In a CO2 dryer, waste gas drops its alcohol in an upright collector, and this part is the wall between the collector's base and its head; 40 are needed a year. Base and head each have a Ø114.3 rim with a spigot, Ø107.8 and 2 mm high, and the joints must stay gas-tight for good. Up to 0.7 litre of alcohol gathers in a run, of which the base holds 0.06 litre below its rim, and the liquid must stay at least 20 mm below a baffle tube that hangs 55 mm down from the head's rim; the gas may arrive at −78 °C, the base is heated to about 60 °C, and the pressure may reach an estimated 3 bar while the relief valve blows.

A plain length of tube does this job, so I saw it from stock of Ø114.3 × 3 and weld it to base and head. Stainless 304 welds well, withstands alcohol and stays tough at −78 °C, where ordinary mild steel turns brittle.

The length comes from the liquid. The bore is 108.3 mm, or 92 cm² in area, so the 640 cm³ above the base's rim stand 640/92 = 7 cm high. The baffle takes 55 mm from the top. At 152 mm long, the shell leaves about 27 mm between the alcohol and the baffle's mouth.

Pressure hardly matters: 3 bar gives 0.3 × 108.3/(2 × 3) = 5.4 MPa round the wall. The 3 mm wall suits the rims instead. Its outside lies flush with them, and its bore leaves 0.25 mm all round the spigots, which centre it for welding. Stock tube may be 0.75% under its diameter, though, or 0.9 mm, and the spigots have only 0.5 mm to spare across. Where a sawn end won't go over its spigot, I bore it out to Ø108.3, 3 mm deep, which still leaves a wall of about 2.5 mm there.

It has no holes, as base and head take every connection. The welded collector is passivated.

CAD program (build123d, mm):

```python
"""Collector shell."""

from build123d import *

COLLECTOR_D = 114.3
COLLECTOR_WALL = 3
COLLECTOR_L = 152
LOW, CUT = (Align.CENTER, Align.CENTER, Align.MIN), Mode.SUBTRACT
HERE = Location()


def out(at, z):
    return at * Pos(0, 0, z)


def rod(d, z0, z1, *places, mode=Mode.ADD):
    with Locations(*[out(at, z0) for at in places or [HERE]]):
        Cylinder(d / 2, z1 - z0, align=LOW, mode=mode)


def bore(d, z0, z1, *places):
    rod(d, z0, z1, *places, mode=CUT)


d = COLLECTOR_D
hole = COLLECTOR_D - 2 * COLLECTOR_WALL
t = COLLECTOR_L

with BuildPart() as ring:
    rod(d, 0, t)
    bore(hole, 0, t)

result = ring.part
```
